Thirteen leads of up to 6 mm rise through the hollow shaft of a robot's first joint, and something must keep them off that shaft, which spins at up to 3,950 rpm while the turret above turns only ±170°. Take the reducer's output face as datum: the 36 mm passage runs 105 mm down from it, followed by a fixed plate with a 42 mm hole between 112 and 118 mm. Above the face the turret has a recess 44 mm across and 3 mm deep, then a 32 mm cable way. Indoor use, no load but the cables' own rubbing; 400 a year.

The leads twist and slide against this liner, and it may brush a fast shaft, so I want a slippery plastic that machines well: acetal, turned from tube stock.

The bore is 30 mm; thirteen 5 mm leads bundle to about 21 mm, which leaves room for the thicker one and for plugs to pass one by one. The outside is 34 mm, so there is 1 mm of air to the shaft all round.

A collar, 43.9 mm across and 2.9 mm thick, is shut in between turret and reducer. It is 0.1 mm thinner than its recess, so it never holds the turret off its seat. That play lets the tube lean about 0.3 mm at the shaft's lower end, well within the 1 mm.

The tube is 125 mm long and ends 4 mm below the fixed plate, so the leads meet neither shaft nor plate. Both ends of the bore are chamfered.

CAD program (build123d, mm):

```python
"""J1 cable tube."""

from build123d import *

LEAD_IN = 0.5
TUBE_1 = (30, 34, 44, 3, 125)


def cut(tables):
    """Takes the holes out of the part that is being built."""
    for table in tables:
        add(table.solids(), mode=Mode.SUBTRACT)


def corner(r, z, dr, dz, size=LEAD_IN):
    """A chamfered corner of a section, as two points: size away along dr, then size away along dz."""
    return [(r + dr * size, z), (r, z + dz * size)]


def tube_section(sizes, spigot=()):
    bore, outside, collar, room, length = sizes
    collar_t = room - 0.1  # the collar is shut in, and must not hold the link off its reducer
    return [
        (outside / 2, collar_t - length), *(spigot or [(outside / 2, 0)]), (collar / 2 - 0.05, 0), (collar / 2 - 0.05, collar_t),
        *corner(bore / 2, collar_t, 1, -1, 1), *corner(bore / 2, collar_t - length, 1, 1)[::-1]]


section = tube_section(TUBE_1)
holes = ()

with BuildPart() as piece:
    with BuildSketch(Plane.XZ):
        Polygon(*section, align=None)
    revolve(axis=Axis.Z)
    cut(holes)

result = piece.part
```
